A resin tank is stirred from above, and this is the shaft that does it. It turns at 60 rpm with 2 N m, hour after hour, in epoxy or silicone.

All depths are from the shaft's upper end. An air motor's output, 8 across with a flat, enters from above by 17. A bronze bush with a 16 mm bore guides the shaft from 71.5 to 91.5, and a PTFE lip seal follows down to 98.5. There is no lower bearing. The tank is 236 across inside and its floor lies at 698. A flat steel paddle, 130 wide and 50 high, bolts on near the bottom with two M5 screws, 26 apart one above the other. It should sweep within 50 mm of the floor.

If resin has settled on one side, count on 50 N sideways at the paddle. 150 a year.

With no bearing below, this is a long cantilever, and bending decides it rather than torque. Ground 304 bar of 16 mm fits the bush and seal as bought, so I saw it to length, and only its ends need work. The shaft goes in from above, through bush and seal, before the paddle is on, and a square lower end or sharp thread mouths would cut the seal's lip. So that end has a chamfer 3 long at 20° to the axis, which brings it down to 13.8 mm, and the mouths of the M5 threads, front and back, are rounded to a radius of 0.8 mm.

At 660 long it ends 38 above the floor. The paddle's middle is about 553 below the bush's. The motor's shaft steadies the top, 73 above the bush's middle, so 50 N at the paddle bends the shaft by 50 x 553² x (553 + 73) / (3 x 193,000 x 3,217) = 5.1 mm. The paddle has 52 to the wall. A 10 mm bar would bend 6.5 times as far and use up two thirds of that gap.

The top is reamed to 8 mm, 20 deep, for the motor's shaft. An M4 set screw, 9 below the end, bears on its flat. Two M5 threads go right through the bar at the bottom, 26 apart, so the paddle needs no nuts that could drop into the resin.

The paddle is flat, and on a plain round bar it would touch along one line, with both screws on it. Only the screws' stiffness would then keep the 2 N m from rocking the paddle: 1,000 N mm on each 4 mm core is about 160 MPa of bending on top of the tightening, and they would work loose. So the bar has a flat 1 deep over its lowest 52 mm, on the side where the paddle lies. That gives a seat 7.7 wide. With 3,000 N in each screw, the paddle tips on it only at 2 x 3,000 x 3.9, about 23,000 N mm, over ten times what the motor gives. The flat runs out at its top in a slope of 20°, with its edges polished round, to spare the seal.

The part in FreeCAD (millimetres):

```python
"""Resin stirrer."""

import math
import FreeCAD as App
import Part
from FreeCAD import Vector

DRILL_POINT = 118
STIRRER_D = 16
STIRRER_SET = 9
RESIN_STIRRER_L = 660
PADDLE_H = 50
PADDLE_HOLES = 26
PADDLE_SEAT = (1, 52)  # depth and length of the flat under the paddle
SEAL_LEAD, SEAL_ANGLE = 3, 20  # chamfer that opens the seal's lip: its length, and degrees to the axis
MOUTH = 0.8  # radius at the mouths of the paddle's threads


def stack(pitch, at=(0, 0)):
    """Two points, one beyond the other."""
    return [(at[0], at[1] + s * pitch / 2) for s in (-1, 1)]


def bore(place, direction, d, depth):
    """A through hole, or one with a flat floor."""
    return Part.makeCylinder(d / 2, depth, place, direction)


def drill(place, direction, d, depth):
    """A blind hole that ends in the drill's point."""
    point = Part.makeCone(d / 2, 0, d / 2 / math.tan(math.radians(DRILL_POINT / 2)), place + direction * depth, direction)
    return bore(place, direction, d, depth).fuse(point)


def stirrer_shaft(length):
    slope, (sunk, seat_l) = math.tan(math.radians(SEAL_ANGLE)), PADDLE_SEAT
    seat, top, holes = STIRRER_D / 2 - sunk, seat_l - length, stack(PADDLE_HOLES, (0, PADDLE_H / 2 - length))

    part = Part.makeCylinder(STIRRER_D / 2, length - SEAL_LEAD, Vector(0, 0, SEAL_LEAD - length))  # ground bar, h9
    lead = Part.makeCone(STIRRER_D / 2 - SEAL_LEAD * slope, STIRRER_D / 2, SEAL_LEAD, Vector(0, 0, -length))
    part = part.fuse(lead).removeSplitter()

    # the paddle's seat; its edges are polished round to spare the seal, which is left undrawn
    corners = [(seat, -length), (seat, top), (seat + 2 * sunk, top + 2 * sunk / slope), (seat + 2 * sunk, -length)]
    profile = Part.makePolygon([Vector(x, -STIRRER_D, z) for x, z in corners + corners[:1]])
    part = part.cut(Part.Face(profile).extrude(Vector(0, 2 * STIRRER_D, 0)))

    down, inward = Vector(0, 0, -1), Vector(-1, 0, 0)
    part = part.cut(drill(Vector(0, 0, 0), down, 8, 20))
    part = part.cut(bore(Vector(STIRRER_D / 2, 0, -STIRRER_SET), inward, 4, STIRRER_D / 2))
    for y, z in holes:
        part = part.cut(bore(Vector(STIRRER_D / 2, y, z), inward, 5, STIRRER_D + 1))  # runs out past the round back

    mouths = [
        e for e in part.Edges
        if not isinstance(e.Curve, Part.Line) and holes[0][1] - 5 < e.CenterOfMass.z < holes[1][1] + 5
    ]
    return part.makeFillet(MOUTH, mouths)  # on the flat and on the round back, as both pass the seal


def make_resin_stirrer():
    return stirrer_shaft(RESIN_STIRRER_L)


result = make_resin_stirrer()
Part.show(result)
```
